At the tail of a quadcopter two receiver aerials run in plastic tubes, 3 mm outside and 2 mm inside, and this piece holds the tubes. It mounts on two round standoffs, 5 mm across and 30 mm tall, that stand 35 mm behind the craft's centre and 14 mm to each side, between the arms' top faces and a roof plate. The tubes must point up and outward, at least 50° apart. They must pass over propellers of 63.5 mm radius, centred 76 mm back and 76 mm to each side, which sweep up to 25 mm above the arms. Aerials are threaded in from inside the frame. A tube should stay in through a crash yet pull out by hand. An antenna socket under the roof, 27.5 mm behind the centre, needs 5 mm of radius. Yearly need: 400, for outdoor use in all weathers.

A soft piece can grip by its own stretch and give in a crash, so I mould it in TPU.

Two sleeves slide over the standoffs. Only the top 4 mm grips, with a 4.85 mm bore; below that the bore is looser, so it goes on easily. At 30.2 mm tall, the piece is squeezed 0.2 mm by the roof. A bridge 4 mm thick joins the sleeves and stays 6.5 mm from the antenna socket's centre.

Each sleeve has a wing with a tube socket, turned 38° outward and 36° up. That sets the tubes 60° apart, and they cross the propeller's edge about 33 mm above the arms.

The sleeves widen upward from 8.4 to 9 mm, so the mould opens vertically. The sockets slant across that pull and are drilled: a 3.1 mm guide, then 3.5 mm at 2.85 mm that grips the tube with an estimated 15 N, then a 2 mm hole for the aerial.

The model, in CadQuery:

```python
"""Antenna holder. Each tube stops on its socket's floor, and the aerial passes through it."""

from math import cos, radians, sin, sqrt
import cadquery as cq

CUT_PLAY = 0.1
STANDOFF_L = 30
REAR_X, REAR_Y = 35, 14
REAR_D = 5
LEAD_IN = 0.3
SLEEVE_D, SLEEVE_FOOT_D = 9, 8.4
SLEEVE_GRIP_D, SLEEVE_GRIP_L = REAR_D - 0.15, 4  # stretches over the standoff's top
SLEEVE_BORE, SLEEVE_MOUTH_D = REAR_D + 0.05, REAR_D + 0.5  # below the grip and at the foot
HOLDER_H = STANDOFF_L + 0.2  # the top plate squeezes it onto the arms
BRIDGE_X, BRIDGE_W, BRIDGE_T = 37, 6, 4
SOCKET_MOUTH = (43.7, 10.7, 27.3)  # x, y, height above the holder's foot
TUBE_SPREAD, TUBE_RISE = 38, 36  # degrees from the centre line and from the level
SOCKET_W, SOCKET_R, SOCKET_DEPTH, SOCKET_FLOOR = 6.2, 1, 7, 1.2
WING_TIP, WING_R = (47.4, 10.4), 2.8
TUBE_D = 3
TUBE_BORE = 2
SOCKET_GRIP_D, SOCKET_GUIDE_D, SOCKET_GUIDE_L = TUBE_D - 0.15, TUBE_D + 0.1, 3.5
DRILL_POINT = 0.6  # length of a 118 degree point, times the radius


def socket_plane(side):
    """At a socket's mouth: z runs out along the tube, x lies level."""
    x, y, z = SOCKET_MOUTH
    spread, rise = radians(side * TUBE_SPREAD), radians(TUBE_RISE)
    return cq.Plane(
        origin=(x, side * y, z),
        xDir=(-sin(spread), cos(spread), 0),
        normal=(cos(rise) * cos(spread), cos(rise) * sin(spread), sin(rise)),
    )


def sleeve_section(d, tip, z):
    """The sleeve's circle and the wing's round tip, joined by their tangents."""
    centre = cq.Vector(REAR_X, REAR_Y)
    tip = cq.Vector(tip)
    reach = tip - centre
    along, big = reach.normalized(), d / 2
    lean = (big - WING_R) / reach.Length
    left, right = (along * lean + cq.Vector(-along.y, along.x) * (side * sqrt(1 - lean**2)) for side in (1, -1))
    start, wing = centre + left * big, tip + right * WING_R
    return (
        cq.Workplane(origin=(0, 0, z))
        .moveTo(start.x, start.y)
        .threePointArc(centre - along * big, centre + right * big)
        .lineTo(wing.x, wing.y)
        .threePointArc(tip + along * WING_R, tip + left * WING_R)
        .close()
        .val()
    )


def holder_blank():
    """Two sleeves for the rear standoffs, each with a wing that carries a tube's socket, joined by a bridge."""
    mouth = socket_plane(1)
    centre = cq.Vector(REAR_X, REAR_Y)
    foot_tip = centre + (cq.Vector(WING_TIP) - centre).normalized() * (SLEEVE_FOOT_D / 2 - WING_R + LEAD_IN)
    length, grip = SOCKET_DEPTH + SOCKET_FLOOR, HOLDER_H - SLEEVE_GRIP_L
    # the wing's top; the sleeve's rim stays whole
    slant = (
        cq.Workplane(mouth)
        .box(HOLDER_H, HOLDER_H, HOLDER_H, centered=(True, True, False))
        .cut(cq.Workplane(origin=(REAR_X, REAR_Y, 0)).circle(SLEEVE_D / 2 + CUT_PLAY).extrude(2 * HOLDER_H))
    )
    socket = (
        cq.Workplane(mouth)
        .workplane(offset=LEAD_IN)
        .center(SOCKET_R / 2, SOCKET_W)
        .placeSketch(cq.Sketch().rect(SOCKET_W + SOCKET_R, 3 * SOCKET_W).vertices().fillet(SOCKET_R))
        .extrude(-length - LEAD_IN)
        .intersect(
            cq.Workplane(origin=(BRIDGE_X - BRIDGE_W / 2, 0, 0))
            .box(HOLDER_H, 2 * HOLDER_H, HOLDER_H, centered=(False, True, False))
        )
    )
    sleeve = cq.Solid.makeLoft(
        [sleeve_section(SLEEVE_FOOT_D, foot_tip, 0), sleeve_section(SLEEVE_D, WING_TIP, HOLDER_H)], True
    )
    bridge = (
        cq.Workplane(origin=(BRIDGE_X, 0, HOLDER_H - BRIDGE_T))
        .box(BRIDGE_W, REAR_Y, BRIDGE_T, centered=(True, False, False))
    )
    bore = (
        cq.Workplane("XZ", origin=(REAR_X, REAR_Y, 0))
        .polyline([
            (0, 0), (SLEEVE_MOUTH_D / 2 + LEAD_IN, 0), (SLEEVE_MOUTH_D / 2, LEAD_IN), (SLEEVE_BORE / 2, grip - LEAD_IN),
            (SLEEVE_GRIP_D / 2, grip), (SLEEVE_GRIP_D / 2, HOLDER_H), (0, HOLDER_H),
        ])
        .close()
        .revolve(360, (0, 0), (0, 1))
    )
    return socket.union(sleeve).union(bridge).cut(slant).cut(bore).mirror("XZ", union=True)


guide, grip, bore, through = SOCKET_GUIDE_D / 2, SOCKET_GRIP_D / 2, TUBE_BORE / 2, SOCKET_DEPTH + SOCKET_FLOOR
holder = holder_blank()
for mouth in (socket_plane(-1), socket_plane(1)):
    holder = holder.cut(
        cq.Workplane(cq.Plane(origin=mouth.origin, xDir=mouth.xDir, normal=mouth.yDir * -1))
        .polyline([
            (0, 0), (0, -through), (bore, -through), (bore, -SOCKET_DEPTH - (grip - bore) * DRILL_POINT), (grip, -SOCKET_DEPTH),
            (grip, -SOCKET_GUIDE_L - (guide - grip) * DRILL_POINT), (guide, -SOCKET_GUIDE_L), (guide, 0),
        ])
        .close()
        .revolve(360, (0, 0), (0, 1))
    )

result = holder
```
